Crews lower a 21 kg battery into a drone by hand, in gloves, and its plug must meet the socket without a knock. Design the rail that steers it.

The rail stands on a flat vertical wall. Heights are from the arm axis. The wall reaches from −77 to 90 mm and has two M5 threads on the rail's centre line, at −20 and +20 mm. The battery has a groove 25 mm wide, whose floor passes 12.5 mm from the wall. When seated, the battery's underside is at −67.5 mm and the groove ends at 88 mm. The plug starts to engage 35 mm before that seat, and by then sideways play must be no more than 0.5 mm each way.

A leaning battery can put its whole weight, 206 N, sideways on the rail's top. Rain runs through the bay. 240 a year.

A rail 24 mm wide and 12 mm thick leaves the 0.5 mm of play that is allowed on each side and at the groove's floor. It reaches from −40 to 85 mm. Over the top 25 mm it tapers to half its width and thickness, so the groove finds it with 6 mm of error either way. The battery meets the tip 152 mm above its seat and the full section at 127 mm, well before the plug.

With 206 N at the tip, the upper screw's section sees 206 × 65 = 13.4 N m. Over 1,080 mm³, less the screw hole, that is 12 MPa, about a quarter of what sintered PA12 bears. Nylon also slides well on a plastic case and doesn't mind water.

I print it in powder: 240 a year doesn't call for a mould. The screw heads sink into 11 mm counterbores, clear of the groove, on 5 mm floors.

CAD program (build123d, mm):

```python
"""Pack guide. A rail on the bay's wall, which lies at x = 0. Its tapered top finds the groove in the battery's end long before the plug meets its socket."""

from build123d import *

GUIDE_SCREW_Z = (-20, 20)
GUIDE_W = 24
GUIDE_T = 12
GUIDE_Z = (-40, 85)
GUIDE_TAPER = 25
GUIDE_FLOOR = 5
CLEAR = {3: 3.4, 4: 4.5, 5: 5.5, 6: 6.6, 8: 9}
DOWN = (Align.CENTER, Align.CENTER, Align.MAX)
X = Vector(1, 0, 0)
Z = Vector(0, 0, 1)


def facing(x, y, z, way=Z):
    """A place on a face, with its z pointing out of the material."""
    return Location(Plane((x, y, z), z_dir=way))


def drill(d, depth, places):
    with Locations(*places):
        Cylinder(d / 2, depth, align=DOWN, mode=Mode.SUBTRACT)


with BuildPart() as guide:
    for z, share in ((GUIDE_Z[0], 1), (GUIDE_Z[1] - GUIDE_TAPER, 1), (GUIDE_Z[1], 0.5)):
        with BuildSketch(Plane.XY.offset(z)):
            Rectangle(GUIDE_T * share, GUIDE_W * share, align=(Align.MAX, Align.CENTER))
    loft(ruled=True)
    screws = [facing(-GUIDE_T, 0, z, -X) for z in GUIDE_SCREW_Z]
    drill(CLEAR[5], GUIDE_T, screws)
    drill(11, GUIDE_T - GUIDE_FLOOR, screws)

result = guide.part
```
